This part joins a servo motor to its machine and holds the front shaft bearing. Distances run back from the mounting face. The machine has a 114.3 mm pilot bore and four M12 bolts on a 200 mm circle, and accepts a 180 mm square. The bearing, 85 mm outside and 19 wide, has its rear face at 29 mm. A 104 mm retainer, its rim reaching back to 7.7 mm, clamps it from the front with four M4 screws at 45° on a 94 mm circle. The motor frame starts at 20 mm, with a 163 H7 bore and four M10 threads at (-79, 44.5) mm, seen from the machine, and every 90° on. The winding's end ring starts at 28 mm, with a 99.2 mm bore. The bearing brings 2,490 N radially and up to 610 N axially, and the motor reacts with 71.1 N m. The frame joint must keep out water. 8,000 are needed a year.

The bearing must run true to the machine's pilot, so pilot, mounting face and bearing seat are turned in one chucking. The blank is gravity die-cast in A356, which suits an 18 mm rim better than pressure casting, where thick sections trap pores.

Behind the face the casting is cored out to a 6.4 mm web, with eight ribs running from the bearing hub to the spigot. The hub is 97 mm outside, which leaves 6 mm round the bearing and still enters the winding's ring. A 4 mm lip with a 76 mm bore stops the outer ring.

The spigot, 162.99 +0.03/0, makes a transition fit in the frame and carries an O-ring groove. The frame screws sit in 13.5 mm counterbores, so a 10 mm head on a 2.5 mm washer stays 1 mm below the mounting face.

The part in build123d (millimetres):

```python
"""Front flange."""

import math
from build123d import *

HANGING = (Align.CENTER, Align.CENTER, Align.MAX)
PITCH = {2: 0.4, 3: 0.5, 4: 0.7, 10: 1.5, 12: 1.75}  # ISO metric coarse threads
TAP_DRILL = {2: 1.6, 3: 2.5, 4: 3.3, 10: 8.5, 12: 10.2}
CLEAR = {2: 2.4, 3: 3.4, 4: 4.5, 10: 11}
DRAFT, CORE_DRAFT = 1, 2  # degrees, outside and on cores
LEAD_IN = 0.5
SPIGOT_FIT = 0.01
FLANGE, FLANGE_T, FLANGE_CORNER = 180, 18, 30
PILOT_D, PILOT_H = 114.3, 3.2
BOLT_CIRCLE, BOLT_HOLE = 200, 13.5
FRAME_FRONT = -20  # the pad that the frame stands on, from the mounting face
FACE_RELIEF_D, FACE_RELIEF = 150, 0.6  # unmachined ring in the mounting face
RECESS_D, RECESS_DEPTH = 104.6, 8  # room for the bearing retainer
FRONT_HUB_D, FRONT_HUB_END, FRONT_LIP_D = 97, -33, 76
FLANGE_WEB, FLANGE_POCKET_R = 7, 57.5  # the flange is cored out from behind
RIBS, RIB_T = 8, 3.5
SINK_D, SINK_DEPTH = 17.5, 13.5  # for the frame screws' heads
FRAME_REACH = 89
FRAME_HALF = 54
TUBE_R = 86
FRAME_SCREW_AT = (-79, 44.5)  # one of four, like a pinwheel
FRONT_REGISTER_D = 163
SPIGOT_L, SPIGOT_WALL = 6, 4
SEAL_GROOVE_W = 2.8
SEAL_GROOVE_DEPTH = 1.5
SEAL_LAND = 1.5
FRONT_BEARING, FRONT_BEARING_Z = (45, 85, 19), -29  # 6209
RETAINER_CIRCLE = 94
RETAINER_THREAD = 9


def slope(height, angle=DRAFT):
    return height * math.tan(math.radians(angle))


def polar(radius, angle):
    return radius * math.cos(math.radians(angle)), radius * math.sin(math.radians(angle))


def turned(point, angle):
    return polar(math.hypot(*point), math.degrees(math.atan2(point[1], point[0])) + angle)


def pinwheel(point):
    return [turned(point, 90 * k) for k in range(4)]


def ring_of(radius, count, start=0):
    return [polar(radius, start + 360 * k / count) for k in range(count)]


def half_section(*points):
    """Half the section of a round piece from (radius, height) points; a third number rounds that corner."""
    with BuildSketch(Plane.XZ) as section:
        with BuildLine():
            Polyline(*[p[:2] for p in points], close=True)
        make_face()
        for r, z, radius in (p for p in points if len(p) == 3):
            fillet(section.vertices().sort_by_distance((r, z, 0))[0], radius)
    return section.sketch


def drill_depth(size, thread):
    return thread + 3 * PITCH[size]


def tapped_hole(size, thread):
    """A blind tapped hole that runs from z = 0 downward."""
    with BuildPart() as hole:
        Cylinder(size / 2, thread, align=HANGING)
        Cylinder(TAP_DRILL[size] / 2, drill_depth(size, thread), align=HANGING)
    return hole.part


def frame_footprint(lap):
    """The frame's outline over its fins, as the flange's pad has it."""
    with BuildSketch() as footprint:
        Circle(TUBE_R + lap)
        for turn in (0, 90):
            RectangleRounded(2 * (FRAME_REACH + lap), 2 * (FRAME_HALF + lap), 1.5, rotation=turn)
        fillet([v for v in footprint.vertices() if abs(math.hypot(v.X, v.Y) - TUBE_R - lap) < 1e-4], 1.5)
    return footprint.sketch


def spigot(register, face, way):
    """Outside of a spigot with its O-ring groove and lead-in, from the face that it stands on."""
    r, floor = (register - SPIGOT_FIT) / 2, register / 2 - SEAL_GROOVE_DEPTH
    steps = [(r, 0), (r, SEAL_LAND), (floor, SEAL_LAND), (floor, SEAL_LAND + SEAL_GROOVE_W), (r, SEAL_LAND + SEAL_GROOVE_W),
             (r, SPIGOT_L - LEAD_IN), (r - LEAD_IN, SPIGOT_L)]
    return [(radius, face + way * z) for radius, z in steps]


def flange_body():
    """The flange before its holes are drilled; z = 0 is the mounting face, and +Z points into the machine."""
    seat, spigot_end, inside = FRONT_BEARING[1] / 2, FRAME_FRONT - SPIGOT_L, FRONT_REGISTER_D / 2 - SPIGOT_WALL
    hub_root, rib_top = FRAME_FRONT - 1, FRAME_FRONT + 1
    with BuildPart() as flange:
        with BuildSketch():
            RectangleRounded(FLANGE, FLANGE, FLANGE_CORNER)
        extrude(amount=-FLANGE_T, taper=DRAFT)
        with BuildSketch(Plane.XY.offset(-FLANGE_T)):
            add(frame_footprint(FLANGE / 2 - slope(FLANGE_T) - FRAME_REACH))
        extrude(amount=FRAME_FRONT + FLANGE_T)
        revolve(half_section((0, FRAME_FRONT), *spigot(FRONT_REGISTER_D, FRAME_FRONT, -1), (0, spigot_end)), axis=Axis.Z)
        revolve(half_section((0, 0), (FACE_RELIEF_D / 2, 0), (FACE_RELIEF_D / 2 - FACE_RELIEF, -FACE_RELIEF), (0, -FACE_RELIEF)), axis=Axis.Z, mode=Mode.SUBTRACT)
        revolve(half_section((0, -FACE_RELIEF), (PILOT_D / 2, -FACE_RELIEF), (PILOT_D / 2, PILOT_H - LEAD_IN), (PILOT_D / 2 - LEAD_IN, PILOT_H), (0, PILOT_H)), axis=Axis.Z)
        # cored out from behind round the bearing hub, with ribs
        revolve(half_section((0, spigot_end), (inside, spigot_end), (inside - 1, -FLANGE_WEB, 2), (0, -FLANGE_WEB)), axis=Axis.Z, mode=Mode.SUBTRACT)
        revolve(half_section((0, -FLANGE_WEB), (FLANGE_POCKET_R + 1.5, -FLANGE_WEB), (FLANGE_POCKET_R, -FLANGE_WEB - 1.5), (FLANGE_POCKET_R - 0.5, -14, 3),
                             (FRONT_HUB_D / 2 + 1, hub_root - 2, 3), (FRONT_HUB_D / 2, FRONT_HUB_END, 1.5), (0, FRONT_HUB_END)), axis=Axis.Z)
        with BuildSketch(Plane.XY.offset(1 - FLANGE_WEB)):
            with PolarLocations((inside + FRONT_HUB_D / 2) / 2 + 1, RIBS, 180 / RIBS):
                Rectangle(inside - FRONT_HUB_D / 2 + 2, RIB_T + 1)
        extrude(amount=rib_top + FLANGE_WEB - 1, taper=CORE_DRAFT)
        # room for the retainer, bearing seat and lip
        revolve(half_section((0, PILOT_H), (RECESS_D / 2 + LEAD_IN, PILOT_H), (RECESS_D / 2, PILOT_H - LEAD_IN), (RECESS_D / 2, -RECESS_DEPTH), (seat + LEAD_IN, -RECESS_DEPTH),
                             (seat, -RECESS_DEPTH - LEAD_IN), (seat, FRONT_BEARING_Z), (FRONT_LIP_D / 2, FRONT_BEARING_Z), (FRONT_LIP_D / 2 - 0.2, FRONT_HUB_END), (0, FRONT_HUB_END)),
                axis=Axis.Z, mode=Mode.SUBTRACT)
    return flange.part


with BuildPart() as flange:
    add(flange_body())
    with PolarLocations(BOLT_CIRCLE / 2, 4, 45):
        Hole(BOLT_HOLE / 2)
    with Locations(*pinwheel(FRAME_SCREW_AT)):
        CounterBoreHole(CLEAR[10] / 2, SINK_D / 2, SINK_DEPTH)
    with Locations(*[(x, y, -RECESS_DEPTH) for x, y in ring_of(RETAINER_CIRCLE / 2, 4, 45)]):
        add(tapped_hole(4, RETAINER_THREAD), mode=Mode.SUBTRACT)

result = flange.part
```
